Four of these hold a shaker's platform to the moving plate beneath it, and users undo them by hand to wash the platform. The datum is the platform's top on the screw's axis.

- Platform: 7.94 mm thick, with a 6.6 mm hole and a 90° countersink 12 mm wide.
- Plate below: 9.53 mm thick, threaded M6 × 1 right through. Nothing may stick out underneath.
- Flask clamps leave a free radius of 16 mm around the axis.
- The loaded platform pulls sideways with 515 N in all, and the direction turns 500 times a minute.
- Fingers tighten it to about 0.4 N m.
- Culture, water and 70% ethanol; 1,600 a year.

Finger torque decides this screw. 0.4 N m on an M6 with a flat head clamps with about 0.4/(0.2 × 0.006) = 330 N. At a friction of 0.2 that resists 67 N, but each screw's share of the side load is 129 N. Friction alone would let the platform creep.

So a 90° cone below the head sits in the countersink and carries the load directly. The cone rubs harder than a flat head, though. At a friction of 0.2, each newton of clamping force takes 0.78 N mm in the thread and 0.2 × 4.65/sin 45° = 1.32 N mm on the cone, so 0.4 N m clamps with about 400/2.1 = 190 N. On its 45° flank, 129 N sideways lifts with at most 129 N, which is still below that. The head's underside stays 0.5 mm above the platform, so the cone always seats first.

The shank ends at z −16. That puts about 8 mm in the lower plate's thread and stays 1.5 mm short of its underside. The head is a plain cylinder, 15.5 mm in diameter and 13.5 mm high, large enough for thumb and fingers.

All of it is round, so it is turned from bar: stainless 303, which cuts freely and stands the washing.

CAD program (OpenSCAD, mm):

```openscad
// Thumbscrew. Its cone seats in the platform, so that the orbit's side load doesn't hang on friction.

$fn = 96;

THUMB_D = 15.5;
THUMB_H = 14;
THUMB_L = 16;
THUMB_CONE = 12;

r = THUMB_D / 2;
cone = THUMB_CONE / 2;

rotate_extrude()
    polygon([
        [0, -THUMB_L],
        [2.3, -THUMB_L],
        [3, 0.7 - THUMB_L],
        [3, 3 - cone],
        [cone + 0.5, 0.5],
        [r, 0.5],
        [r, THUMB_H - 1],
        [r - 1, THUMB_H],
        [0, THUMB_H]
    ]);
```
